- Links a breaker's toggle to the spring cup that lifts one contact, and sets that contact's gap and wipe from below.
- Datum: the cup's underside. Its floor is 12 mm thick with an M16 × 2 thread right through; above it is free space inside a spring of 26 mm bore.
- The toggle pin, 16 mm, lies across, nominally 26 mm below the datum and adjustable by 3 mm each way.
- Two toggle links, with a gap of 20.4 mm between them, hang on the pin. Their eyes have a 15 mm radius.
- An 8 mm thin nut under the cup locks the setting.
- Load: 3.0 kN upward when closed. As the contacts touch, the links lean 13 degrees under 2.4 kN, which gives 0.57 kN sideways.
- 10,000 operations; 1800 pieces a year.

Adjustment and hinge are put in one piece: a threaded stud with a flat eye below it.

- **Stud:** M16, 29 mm long. It stands 6 mm above the cup's floor, so when it is let down by 3 mm the whole 12 mm of thread still engages. Below the nut, 3 mm are free for the other direction.
- **Undercut:** 13 mm in diameter and 3 mm wide, at the shoulder. Against a square shoulder the last 4 mm or so of an M16 thread cannot be cut full, so without the undercut the nut stops short and the 3 mm of upward setting are lost. With it, the nut reaches the shoulder at the highest setting, and still holds on 5 mm of thread. At the lowest, the side force bends the undercut with 570 × 18 / 216 = 48 MPa, no more than the core at the nut.
- **Steps:** the pin must lie crosswise, so the eye is set by half turns, 1 mm each.
- **Eye:** 20 mm thick, with 0.2 mm to each link. The pin presses on it with 3000 / (16 × 20) = 9 MPa.
- **Side force:** at the lowest setting 570 N act 21 mm below the nut, and bend the 13.5 mm thread core with about 50 MPa. The 2.4 kN add 17 MPa.
- **Shoulder:** 15 mm above the pin, level with the tops of the links' eyes, so these still pass under the nut at the highest setting.
- **Making:** turned from 40 mm C45 bar and threaded; then both cheeks are milled and the eye reamed. Zinc-plated.

CAD program (OpenSCAD, mm):

```openscad
// Cup eye. Screws into the spring cup from below, so that a pole's gap and wipe are set from within the case, by 3 each way.
// Z is the height above the ground with the breaker open: the cup's underside lies at z = 554. The pin runs along X.

$fn = 96;
eps = 0.01;

POLE_Y = 300;
MAIN = [POLE_Y, 420];
CRANK_R = 45;
CRANK_OPEN = 35;
TOGGLE_L = 90;
LEVER_T = 20;
PIN_D = 16;

function polar(centre, radius, degrees) = centre + radius * [cos(degrees), sin(degrees)];

function cup_pin_height(turn) =
    let (p = polar(MAIN, CRANK_R, CRANK_OPEN + turn))
    p[1] + sqrt(pow(TOGGLE_L, 2) - pow(p[0] - POLE_Y, 2));

CUP_PIN = [POLE_Y, cup_pin_height(0)];
CUP_LUG_D = 40;
CUP_LUG_TOP = 543;
CUP_STUD_D = 16;
CUP_STUD_TOP = 572;
UNDERCUT_D = 13;
UNDERCUT_W = 3;  // the thread runs out here, so that the nut can reach the shoulder

pin = CUP_PIN[1];
start = pin - PIN_D;
edge = 1;

// The lug and its stud, turned about Z; the ends are chamfered.
module blank() {
    rotate_extrude()
        polygon([
            [0, start],
            [CUP_LUG_D / 2 - edge, start],
            [CUP_LUG_D / 2, start + edge],
            [CUP_LUG_D / 2, CUP_LUG_TOP],
            [UNDERCUT_D / 2, CUP_LUG_TOP],
            [UNDERCUT_D / 2, CUP_LUG_TOP + UNDERCUT_W],
            [CUP_STUD_D / 2, CUP_LUG_TOP + UNDERCUT_W],
            [CUP_STUD_D / 2, CUP_STUD_TOP - edge],
            [CUP_STUD_D / 2 - edge, CUP_STUD_TOP],
            [0, CUP_STUD_TOP]
        ]);
}

module eye() {
    difference() {
        blank();

        // flats on both sides of the lug
        for (x = [-LEVER_T, LEVER_T])
            translate([x - LEVER_T / 2, -CUP_LUG_D / 2 - eps, start - eps])
                cube([LEVER_T, CUP_LUG_D + 2 * eps, CUP_LUG_TOP - start + 2 * eps]);

        // pin hole
        translate([0, 0, pin])
            rotate([0, 90, 0])
                cylinder(d = PIN_D, h = 2 * LEVER_T, center = true);
    }
}

eye();
```
